The user screws this plate to the back of a monitor, then hangs the monitor on the arm from above, alone. Datum: the centre of the monitor's hole pattern, on its mounting face.

It must suit both VESA MIS-D squares, 75 and 100 mm, with M4 screws. On the arm is a carrier, an upright sheet 42 mm wide and 2.5 mm thick, from 30 mm below centre to 24 mm above at full width. It then narrows to a flange 24 mm wide that points backwards, with its top face 40.5 mm above centre, flat from 7 mm behind the datum face, and an M6 nut beneath it, 12 mm behind the datum face. The next steel behind the carrier is 10 mm from the datum face.

The monitor weighs 80 N, 35 mm in front of the face, and may be turned to any angle once locked. 100,000 a year.

Hanging, holding and locking can all be folded from one sheet, so this is a single 2.5 mm S355 piece from a progressive die, with nothing welded on.

Four lobes carry the eight 5 mm holes and give a plate 115 mm square, cut away between them.

Two lips, 40 mm long, are freed by slits and joggled back by 5.5 mm. That is plate, carrier and 0.5 mm of play, so they slide down behind the carrier's edges and overlap them by 3 mm a side. They end 8 mm behind the monitor's face, 2 mm short of the next steel. The flange bears the weight from 7 mm behind the monitor's face, so the monitor tips forwards with 80 N × (35 + 7) mm = 3.4 N m; over the 50 mm from the carrier's foot to the top of the lips that is under 70 N.

A tab, 24 mm wide, is bent back at the top and rests on the carrier's flange, which takes the weight. One M6 screw through its 6.6 mm hole stops the plate lifting off when the screen is turned.

The part in CadQuery (millimetres):

```python
"""VESA plate."""

from math import cos, radians, sin, tan
import cadquery as cq

M6 = 6
CLEAR = {M6: 6.6}
SHEET, SHEET_R = 2.5, 2  # thickness and inner radius of the light pressings
VESA_SQUARES, VESA_HOLE = (75, 100), 5  # VESA MIS-D 75 and 100, for M4 screws
VESA_T, VESA_R, VESA_EDGE = SHEET, SHEET_R, 40.5
LOBE_R, LOBE_ANGLE, WAIST_R = 7.5, 28, 62
TAB_W, TAB_L, TAB_ROOT, TAB_CORNER, LOCK_BACK = 24, 19, 37, 4, 12
SLOT_X, SLOT_L, SLOT_R, SLIT_W, SLIT_END = 13, 46, 1.2, 3, 29
LIP_TIP, LIP_ROOT, LIP_SLOPE, LIP_PLAY = 18, 25.5, 60, 0.5
LOBE_SLOPE = tan(radians(LOBE_ANGLE))
LOBE_TIP = max(VESA_SQUARES) / 2 + LOBE_R * cos(radians(45)) / sin(radians(45 - LOBE_ANGLE))
LOBE_FOOT = LOBE_TIP - (LOBE_TIP - VESA_EDGE) / LOBE_SLOPE
VESA_OUTLINE = [(LOBE_FOOT, -VESA_EDGE, 6), (LOBE_TIP, -LOBE_TIP, LOBE_R), (LOBE_TIP * (1 - LOBE_SLOPE), 0, WAIST_R),
                (LOBE_TIP, LOBE_TIP, LOBE_R), (LOBE_FOOT, VESA_EDGE, 2)]
TAB_RELIEF = [(LOBE_FOOT, TAB_ROOT, 1.5), (TAB_W / 2, TAB_ROOT, 1.2)]
LIP_STEP = VESA_T + SHEET + LIP_PLAY
LIP_LINE = [(SLIT_END - SLIT_W / 2, VESA_T / 2), (LIP_ROOT, VESA_T / 2),
            (LIP_ROOT - LIP_STEP / tan(radians(LIP_SLOPE)), VESA_T / 2 + LIP_STEP), (LIP_TIP, VESA_T / 2 + LIP_STEP)]


def about_x(half):
    """The corners of one half, then their mirror images."""
    return half + [(x, -y, *r) for x, y, *r in reversed(half)]


def about_y(half):
    return half + [(-x, y, *r) for x, y, *r in reversed(half)]


def outline(corners, plane="XY"):
    """A closed outline through corners (x, y, radius)."""
    points = [cq.Vector(x, y) for x, y, _ in corners]
    wire = cq.Workplane(plane)
    for i, (x, y, r) in enumerate(corners):
        p = points[i]
        back = (points[i - 1] - p).normalized()
        ahead = (points[(i + 1) % len(points)] - p).normalized()
        half = back.getAngle(ahead) / 2
        start = p + back * (r / tan(half))
        wire = wire.lineTo(start.x, start.y) if i else wire.moveTo(start.x, start.y)
        if r:
            mid = p + (back + ahead).normalized() * (r / sin(half) - r)
            end = p + ahead * (r / tan(half))
            wire = wire.threePointArc((mid.x, mid.y), (end.x, end.y))
    return wire.close()


def bent(centre_line, t, r):
    """The section of a sheet t thick, bent to the inner radius r."""
    points = [cq.Vector(x, y) for x, y in centre_line]
    runs = [(b - a).normalized() for a, b in zip(points, points[1:])]
    normals = [cq.Vector(-d.y, d.x) for d in runs]
    left, right = [], []
    for p, n1, n2 in zip(points, normals[:1] + normals, normals + normals[-1:]):
        step = (n1 + n2) * (t / 2 / (1 + n1.dot(n2)))
        turn = n1.cross(n2).z
        if turn == 0:  # an end of the sheet
            r_left, r_right = 0, 0
        elif turn > 0:
            r_left, r_right = r, r + t
        else:
            r_left, r_right = r + t, r
        left.append((p.x + step.x, p.y + step.y, r_left))
        right.append((p.x - step.x, p.y - step.y, r_right))
    return left + right[::-1]


def lip_slot(lip_x, corner_r):
    """The slot, and the two slits that free the lip as far as lip_x."""
    lip = SLOT_L / 2 - SLIT_W
    return about_x([(SLOT_X, SLOT_L / 2, SLOT_R), (SLIT_END, SLOT_L / 2, SLOT_R), (SLIT_END, lip, SLOT_R), (lip_x, lip, corner_r)])


top = VESA_EDGE + VESA_T / 2
plate = outline(about_y([*VESA_OUTLINE, *TAB_RELIEF, (TAB_W / 2, VESA_EDGE - VESA_R, 0)])).extrude(VESA_T)
for square in VESA_SQUARES:
    plate = plate.cut(cq.Workplane("XY").rarray(square, square, 2, 2).circle(VESA_HOLE / 2).extrude(VESA_T))
slot = outline(lip_slot(LIP_LINE[0][0], 0)).extrude(VESA_T)
plate = plate.cut(slot).cut(slot.mirror("YZ"))

# the lips, joggled to pass behind the carrier
lip = (
    outline(bent(LIP_LINE, VESA_T, VESA_R), "XZ")
    .extrude(SLOT_L / 2 - SLIT_W, both=True)
    .edges("|Z").edges("<X").fillet(SLOT_R)
)
plate = plate.union(lip).union(lip.mirror("YZ"))

# the tab, which lies on the carrier's flange
tab = (
    outline(bent([(TAB_ROOT, VESA_T / 2), (top, VESA_T / 2), (top, TAB_L)], VESA_T, VESA_R), "YZ")
    .extrude(TAB_W / 2, both=True)
    .edges("|Y and >Z").fillet(TAB_CORNER)
    .cut(cq.Workplane("XZ", origin=(0, 0, LOCK_BACK)).circle(CLEAR[M6] / 2).extrude(-2 * top))
)

result = plate.union(tab)
```
